Inside a flooded pool robot, battery, motor and electronics need a dry container, open at the top. With the sealing face as datum and z up, a flat lid closes it on a 111 × 2 mm O-ring with six 3.5 × 13 mm screws on a 64 mm radius, from 30° in steps of 60°. A motor 35.8 mm across hangs from the lid down to z −57. On the floor stands a battery of 19 × 68 × 37.5 mm, centred at x −28.5. A circuit board, part of a 50 mm radius disc cut off at x 19.5, is screwed at (26, ±34) with its underside at z −48. Outside, the container drops into a well 113 mm wide with its floor at z −64.5, through a filter hub of 112.3 mm bore whose top, a rim from 118.3 to 120.9 mm across at z −14.5, it must hold down. It works 2 m deep; 30,000 a year.

Water at 2 m presses with 0.02 MPa. On a floor 3 mm thick and 51.9 mm in radius, taken as simply supported, that gives 1.25 × 0.02 × 51.9²/3² = 7.5 MPa, well within ABS. So a plain moulded cup of 3 mm wall is enough.

The mould parts on the flange. The seal's groove then lies wholly in one half, with no parting line across it to leak. It is 1.55 mm deep and squeezes the 2 mm cord by 22 %.

The screws stand outside the seal, in six lugs 11.5 mm deep that are webbed to the wall, so no screw hole enters the dry room. With a 3 mm lid each screw reaches 10 mm into its lug.

Low ribs cradle the battery, and two posts and small rests carry the board. Outside, six toes reach down to 0.2 mm above the filter's hub and hold it against the suction. The wall tapers by 1° toward the floor, which also eases the cup into the well.

CAD program (FreeCAD, mm):

```python
"""Pod cup. Its sealing face, the brief's datum, lies here at z = 84."""

import math
import FreeCAD as App
import Part
from FreeCAD import Vector

DRAFT = 1
WALL = 3
THIN = 2
SEAM_Z = 65
FUNNEL_H = 4.5
POD_Z, LID_Z, POD_R, FLANGE_R, FLANGE_T = 22, 84, 53, 60.5, 4
SEAL_RING = (111, 2)
POD_SCREW_R = 64
POD_SCREW_D = 7.5
PACK_X = -28.5
PACK = (19, 68, 37.5)
BOARD_Z = 36
BOARD_R = 50
BOARD_X = 19.5
BOARD_SCREWS = [(26, 34), (26, -34)]
SEAL_DEPTH = 1.55
POD_FLOOR = POD_Z + WALL
PILOT = 2.3
BOSS_D = 6.5
PILOT_35 = 2.8


def polar(r, angles):
    return [(r * math.cos(math.radians(a)), r * math.sin(math.radians(a))) for a in angles]


POD_SCREWS = polar(POD_SCREW_R, range(30, 360, 60))
TAN = math.tan(math.radians(DRAFT))


def posts(spots, d, z0, z1, draft=DRAFT):
    """Round bosses or holes, d across at z0 and narrowing toward z1; a negative draft widens them."""
    r0, r1 = d / 2, d / 2 - abs(z1 - z0) * math.tan(math.radians(draft))
    return [Part.makeCone(r0, r1, abs(z1 - z0), Vector(x, y, z0), Vector(0, 0, z1 - z0)) for x, y in spots]


def pilots(spots, d, z0, z1):
    """Cored holes for tapping screws, d across at half their depth."""
    return posts(spots, d + abs(z1 - z0) * math.tan(math.radians(0.6)), z0, z1, 0.6)


def outline(x0, x1, y0, y1, z, r=0.0):
    """A level rectangle, its corners rounded by r."""
    if not r:
        return Part.makePolygon([Vector(x0, y0, z), Vector(x1, y0, z), Vector(x1, y1, z), Vector(x0, y1, z), Vector(x0, y0, z)])
    centres = [(x1 - r, y1 - r), (x0 + r, y1 - r), (x0 + r, y0 + r), (x1 - r, y0 + r)]
    arcs = [Part.makeCircle(r, Vector(x, y, z), Vector(0, 0, 1), 90 * i, 90 * i + 90) for i, (x, y) in enumerate(centres)]
    edges = []
    for i, arc in enumerate(arcs):
        edges += [Part.makeLine(arcs[i - 1].Vertexes[-1].Point, arc.Vertexes[0].Point), arc]
    return Part.Wire(edges)


def slab(xs, ys, z0, z1, draft=0.0, r=0.0):
    """A block over the ranges xs and ys at z0, narrowing toward z1; a negative draft widens it."""
    inset = abs(z1 - z0) * math.tan(math.radians(draft))
    start = outline(xs[0], xs[1], ys[0], ys[1], z0, r)
    end = outline(xs[0] + inset, xs[1] - inset, ys[0] + inset, ys[1] - inset, z1, r - inset if r else 0)
    return Part.makeLoft([start, end], True, True)


def span(width, middle=0.0):
    return middle - width / 2, middle + width / 2


def both_sides(*shapes):
    return [*shapes, *(s.mirror(Vector(0, 0, 0), Vector(0, 1, 0)) for s in shapes)]


def about_z(shape, angle):
    return shape.rotated(Vector(0, 0, 0), Vector(0, 0, 1), angle)


def turned(*points):
    """A half section (r, z), spun about z."""
    section = Part.makePolygon([Vector(x, 0, z) for x, z in (*points, points[0])])
    return Part.Face(section).revolve(Vector(0, 0, 0), Vector(0, 0, 1), 360)


def rounded(shape, z, r):
    """Fillets the round edge at height z."""
    return shape.makeFillet(r, [e for e in shape.Edges if abs(e.CenterOfMass.z - z) < 0.01 and isinstance(e.Curve, Part.Circle)])


def pod_lug():
    """A screw's boss, tied to the flange by an ear and to the wall by two webs."""
    r, under, foot = POD_SCREW_D / 2, LID_Z - FLANGE_T, LID_Z - 11.5
    body = slab((POD_R - r, POD_SCREW_R + r), span(POD_SCREW_D), LID_Z, foot, DRAFT, r - 0.1)
    body = body.cut(turned((0, foot), (POD_R + 1.5, foot), (POD_R + 1.5, under + 1), (FLANGE_R - 1.5, under + 1), (FLANGE_R - 1.5, LID_Z), (0, LID_Z)))
    body = body.cut(slab((POD_R, POD_SCREW_R - r + 0.3), span(POD_SCREW_D - 3.8), foot, under, DRAFT))
    return body.removeSplitter()


lean, mid = (LID_Z - POD_Z) * TAN, (SEAL_RING[0] + SEAL_RING[1]) / 2
shell = turned((0, POD_Z), (POD_R + WALL - lean, POD_Z), (POD_R + WALL, LID_Z - FLANGE_T), (FLANGE_R - 0.1, LID_Z - FLANGE_T), (FLANGE_R, LID_Z), (mid + 1.35, LID_Z), (mid + 1.3, LID_Z - SEAL_DEPTH),
               (mid - 1.3, LID_Z - SEAL_DEPTH), (mid - 1.35, LID_Z), (0, LID_Z))
shell = about_z(rounded(shell, POD_Z, 4), 30)  # the flange's seam edge ends up inside a lug
cavity = turned((0, LID_Z), (POD_R + 0.5, LID_Z), (POD_R, LID_Z - 0.5), (POD_R - lean, POD_FLOOR), (0, POD_FLOOR))
cup = shell.cut(rounded(cavity, POD_FLOOR, 1.2))

lug = pod_lug()
lugs = [about_z(lug, a) for a in range(30, 360, 60)]
frame_top = SEAM_Z + FUNNEL_H + 0.2  # six toes hold the filter's hub down against the suction
toe = slab((POD_R + 1.5, FLANGE_R - 0.2), span(THIN), LID_Z - THIN, frame_top, DRAFT)
toes = [about_z(toe, a) for a in range(0, 360, 60)]
cup = cup.multiFuse(lugs + toes).removeSplitter()
cup = cup.cut(pilots(POD_SCREWS, PILOT_35, LID_Z, LID_Z - 12))

rib, high, half_x, half_y = 1.8, POD_FLOOR + 22, PACK[0] / 2 + 0.1, PACK[1] / 2 + 0.1  # the pack's cradle
cradle = [slab((PACK_X - half_x - rib, PACK_X - half_x), span(40), POD_FLOOR, high, 0.6)]
cradle += both_sides(slab((PACK_X + half_x, PACK_X + half_x + rib), (13, 29), POD_FLOOR, high, 0.6), slab(span(11, PACK_X), (half_y, half_y + rib), POD_FLOOR, high, 0.6))
board = [*posts(BOARD_SCREWS, BOSS_D, BOARD_Z, POD_FLOOR, -DRAFT), slab((BOARD_R - 1.5, POD_R), span(THIN), BOARD_Z, POD_FLOOR, -DRAFT)]
board += both_sides(slab((BOARD_X, BOARD_X + 1.5), span(8, 8), BOARD_Z, POD_FLOOR, -DRAFT))
cup = cup.multiFuse(cradle + board).removeSplitter()
cup = cup.cut(pilots(BOARD_SCREWS, PILOT, BOARD_Z, POD_FLOOR + 1))

result = cup.removeSplitter()
Part.show(result)
```
